Bottles and cans must not roll out of a robot's cargo bay when its doors open or when it brakes. Design the low sill that stops them: 6,000 a year, indoors.

The bay is a moulded ABS tub with a flat floor out to 161 mm each side of the middle. Measure back from the middle of its front edge. That edge curves back by 3 mm at 80 from the middle and by 29 at 154. Rubber trims cover the first 8 mm behind it near the middle. The shut doors stand at most 6 mm ahead of it at the height of a lying bottle's middle.

A 3 mm upright divider stands on the centre line with its front edge 22.6 mm back. The sill must also hold the divider's foot sideways and stop it sliding forward. Staff take the divider out by lifting it; it has 5.8 mm of headroom under its guide on the ceiling. The robot stops at 1.3 m/s² and drives 7 degree ramps.

The part is flat and low, so I laser cut it from 5 mm ABS sheet. That needs no tool, and ABS bonds well to the ABS floor.

Height: a 70 mm bottle needs √(35² − 30²) / 30 = 0.60 g to climb 5 mm. Braking and ramp together give 0.13 + 0.12 = 0.25 g, so a bottle that lies against the sill stays there. One that starts 50 mm behind it reaches √(2 × 2/3 × 1.3 × 0.05) = 0.29 m/s under braking, and while the braking lasts about 0.22 carries it over. The sill alone does not hold that one, so the robot must drive only with its doors shut. They stop the bottle with its middle 35 − 6 = 29 mm behind the edge, 11 short of the strip's rear edge at 18, so it rolls back behind the strip. With the divider out, a bottle can come to rest on top of the fork instead and roll out when the doors open, so loose bottles must ride with the divider in. Five millimetres also stays under the divider's 5.8 mm of lift, by 0.8.

The strip is 8 mm wide and follows the mouth's curve with its middle line 14 mm behind the edge, which leaves 2 mm to the rubber trims. Its round ends stop about 158 mm from the middle, still on flat floor.

In the middle it widens to a fork 20 mm across. The slot is 3.6 mm wide, 0.3 mm of play on each side of the divider, and its end lies 22 mm back, 0.6 ahead of the divider's edge.

The model, in build123d:

```python
"""Bay lip. Keeps round goods from rolling out; its fork holds the divider's foot sideways and forward.

x runs back from the middle of the strip, 14 mm behind the bay's front edge; z = 0 is the bay's floor.
"""

from build123d import *

SIDES = (-1, 1)
DIVIDER_T = 3
DIVIDER_PLAY = 0.3
LIP_H = 5
LIP_W = 8
LIP_LINE = [(3, 80), (29, 154)]
LIP_FORK = (36, 20)
LIP_STOP = 8

(near_x, near_y), (far_x, far_y) = LIP_LINE
with BuildPart() as lip:
    with BuildSketch():
        with BuildLine():
            middle = ThreePointArc((near_x, -near_y), (0, 0), (near_x, near_y))
            for side in SIDES:
                TangentArc((near_x, side * near_y), (far_x, side * far_y), tangent=(middle % (side > 0)) * side)
            offset(amount=LIP_W / 2)
        make_face()
        RectangleRounded(*LIP_FORK, 3, align=(Align.MIN, Align.CENTER))
        with Locations((LIP_STOP, 0)):
            Rectangle(LIP_FORK[0], DIVIDER_T + 2 * DIVIDER_PLAY, align=(Align.MIN, Align.CENTER), mode=Mode.SUBTRACT)
    extrude(amount=LIP_H)

result = lip.part
```
